A tilting drum in a drone's nose holds a tiny camera. The part wanted is the drum's rear half, which closes it and keeps the camera pressed forward.

Datum: tilt axis z 0, lens toward +z, drum width along y; mm.
- Front half, in ABS: drum 16 across and 8.8 wide, ending in a flat rim at z −1.8; opening inside the rim x ±6.85, y ±3.25.
- Camera: body 6 × 6, rear face at z 2. Two foam strips, 1.8 × 5 and 2 thick, are stuck to it at x ±2.1 and should be squeezed to 1.4.
- A flat ribbon up to 5 wide leaves the camera's middle and must come out at the back.
- The drum turns 39° in a slot 9.4 wide, so nothing may stand out from its round.
- The halves are joined for good. 60,000 a year.

Continuing the front's round gives the outside: 8 mm radius, 8.8 mm wide, in ABS like any small housing that is to be cemented. The wall is 1.15 mm, and the inside corners have a 0.5 mm radius.

The work is done by two ribs at x ±2.1, one behind each foam strip. They end at z 0.6, which leaves the strips 1.4 mm. The foam takes up the tolerances of camera and drum, so the ribs need no fitting. They stand clear of the middle, where the ribbon runs to a slot 1.2 x 5.6 mm in the back.

Two lips reach 1 mm into the front half, with 0.15 mm of gap at their outer faces, and line the halves up along x while the cement sets. Along y the ends of the two ribs do so, with 0.18 mm of gap at the rim. The side faces taper slightly toward the back, so the piece leaves its mould without slides.

The part in CadQuery (millimetres):

```python
"""Camera back. It closes the drum, and its two ribs squeeze the foam strips behind the module."""

import math
import cadquery as cq

DRAFT = 0.5
COVE = 0.5
DRUM_R = 8
DRUM_WIDE = 8.8
DRUM_SPLIT = -1.8
DRUM_WALL = 1.15
MODULE_BACK = 2
STRIP_X = 2.1
STRIP_FITTED = 1.4


def slab(x0, x1, y0, y1, z0, z1):
    return cq.Workplane(origin=(x0, y0, z0)).box(x1 - x0, y1 - y0, z1 - z0, centered=False)


def rib(x0, x1, y0, y1, z0, z1, draft=DRAFT):
    """A rib of that plan at z0, that grows down toward z1 by the draft."""
    long, wide, high = abs(x1 - x0), abs(y1 - y0), z0 - z1
    grow = high * math.tan(math.radians(draft))
    return (
        cq.Workplane(origin=((x0 + x1) / 2, (y0 + y1) / 2, z1))
        .rect(long + 2 * grow, wide + 2 * grow)
        .extrude(high, taper=draft)
    )


def drum(less=0.0):
    """The camera's drum, with its axis along y and the lens along z; less makes the room inside."""
    half = DRUM_WIDE / 2 - less
    sides = (
        cq.Workplane("YZ")
        .polyline([(half, 0), (half - 0.1, 10), (0.1 - half, 10), (-half, 0), (0.1 - half, -10), (half - 0.1, -10)])
        .close()
        .extrude(10, both=True)
    )
    return cq.Workplane("XZ").circle(DRUM_R - less).extrude(half + 0.5, both=True).intersect(sides)


inner = DRUM_WIDE / 2 - DRUM_WALL - 0.2
back = drum().intersect(slab(-9, 9, -9, 9, -9, DRUM_SPLIT))

rooms = drum(DRUM_WALL).intersect(slab(-9, 9, -9, 9, -9, DRUM_SPLIT + 1))
for x in (-STRIP_X, STRIP_X):
    rooms = rooms.cut(rib(x - DRUM_WALL / 2 - 0.05, x + DRUM_WALL / 2 + 0.05, -4, 4, DRUM_SPLIT + 1, -9))
for room in rooms.solids().vals():
    back = back.cut(cq.Workplane(obj=room).edges("not >Z").fillet(COVE))

for x in (-STRIP_X, STRIP_X):
    back = back.union(rib(x - DRUM_WALL / 2, x + DRUM_WALL / 2, -inner, inner, MODULE_BACK - STRIP_FITTED, DRUM_SPLIT))
for side in (-1, 1):  # lips that locate it in the front
    lip = rib(side * (DRUM_R - DRUM_WALL - 1.2), side * (DRUM_R - DRUM_WALL - 0.15), -1.5, 1.5, DRUM_SPLIT + 1, -6)
    back = back.union(lip.intersect(drum(DRUM_WALL / 2)))
back = back.cut(slab(-0.6, 0.6, -2.8, 2.8, -9, -5))  # the ribbon's slot

result = back
```
